- Cushions a robot's elbow when it overruns its range at full speed: about 22 J.
- A steel pin, 14 across, runs in a curved groove 14.5 wide and 14.5 deep. One buffer sits at each end of the groove, so 4,000 a year.
- Datum: the groove's floor. At each rounded end a hole 14.5 across goes 4 deeper.
- The pin's tip runs 0.5 above the floor. It must land when 8 mm are left between it and the end of the groove.
- A flat casting passes 1.5 above the mouth of the groove.
- It must stay put in any position of the arm and be replaceable by hand.
- Grease and some coolant mist.

With only 8 mm between the pin and the end of the groove, the buffer must use all of that room. It fills the round end to within 0.1 mm, and its front is hollowed to the pin's own radius. The pin then lands on a broad cup and not on a line, which spreads the load through the material. TPU changes its shape but hardly its volume, and it can swell freely only into the 2 mm below the casting and the small corners beside the cup. Ahead of the pin the groove has 118 mm², of which the buffer fills 110, 14 mm high. Swollen to the casting, 16 mm above the floor, it needs 110 × 14 / 16 = 96 mm², so the room is full once the pin has sunk in by (118 - 96) / 14.5 = 1.5 mm. From then on it can only squeeze out into the 1.5 mm gap round the groove's mouth, which takes far more force. Stopping 22 J over 1.5 mm means about 15 kN on average, so this piece has to be proved by test, together with the pin's seat and the casting that it swells against. If they don't bear it, a longer buffer alone won't do, as each millimetre more of it adds only 1/8 mm to the stroke. Nor can the pin land earlier, as the elbow's range ends only 0.4 mm before. The groove must then run on 4 mm further, with a buffer 4 mm longer and a 6 mm hole down its middle. That gives (176 - 140 × 14 / 16) / 14.5 = 3.7 mm and about 6 kN on average, to be proved by the same test.

TPU of 95 Shore A is tough enough for such a blow and stands grease. It moulds in one shot without finishing.

The foot reaches 4 mm into the hole below the floor. At floor level the buffer is 14.7 across in a 14.5 seat, so it grips and needs no screw or glue. From there it tapers both up and down, which puts the mould's parting on that line. The top ends 14 mm above the floor, half a millimetre below the groove's mouth, so the passing casting doesn't rub on it, except in a blow, when it swells up. That casting always covers the buffer and leaves only 2 mm above it, so to replace it the elbow must first come out of the arm's fork.

The model, in build123d:

```python
"""Elbow buffer. z = 0 lies on the groove's floor, and the pin comes from +x. Its foot is a little over its seat."""

from collections import namedtuple
from build123d import *

LEAD = 0.5  # from the groove's floor to the pin's tip, and from the buffer's top to the groove's mouth
GAP = 1.5  # between two links
GRIP = 0.1
ARM_FORK = 51.5
ELBOW_HALF = ARM_FORK - GAP
StopPin = namedtuple("StopPin", "d length out puller")  # so long in its link, and so far out of it; the thread for a puller
Stop = namedtuple("Stop", "pin radius angle groove")
STOP = {1: Stop(StopPin(14, 16.5, 7.5, 8), 96, 180, 15), 3: Stop(StopPin(14, 20.5, 15.5, 8), 47, 70, 14.5), 5: Stop(StopPin(10, 10, 5.5, 4), 30, 180, 10)}
CUP_BUFFER_T, CUP_BUFFER_FOOT = 8, 4  # the elbow's buffers: between pin and groove end, and the foot that is pressed into the groove's floor


def turned(profile, axis=Axis.Z, corner=0):
    """A body of revolution from (radius, position along the axis) points; corner rounds all edges off the axis."""
    plane = Plane(origin=axis.position, x_dir=Plane(axis.position, z_dir=axis.direction).x_dir, z_dir=axis.direction)
    face = Face(Wire.make_polygon([(r, 0, h) for r, h in profile]))
    if corner:
        face = face.fillet_2d(corner, [v for v in face.vertices() if v.X > 0])
    return plane * Solid.revolve(face, 360, Axis.Z)


CUP_BUFFER_OFF = CUP_BUFFER_T + (STOP[3].pin.d - STOP[3].groove) / 2  # from its middle to the pin's
ELBOW_FLOOR = ELBOW_HALF + GAP - STOP[3].pin.out - LEAD


def revolved(profile):
    """Adds a body of revolution about Z, from (radius, z) points, to the part that is being built."""
    with BuildSketch(Plane.XZ) as section:
        Polygon(*profile, align=None)
    revolve(section.sketch, axis=Axis.Z)


r, pin, high = STOP[3].groove / 2, STOP[3].pin.d / 2, ELBOW_HALF - ELBOW_FLOOR - LEAD
with BuildPart() as buffer:
    revolved([(0, -CUP_BUFFER_FOOT), (r - GRIP, -CUP_BUFFER_FOOT), (r + GRIP, 0), (r - GRIP, high), (0, high)])
    add(turned([(0, 0), (pin, 0), (pin + 2 * GRIP, high), (0, high)], Axis((CUP_BUFFER_OFF, 0, 0), (0, 0, 1))), mode=Mode.SUBTRACT)

result = buffer.part
```
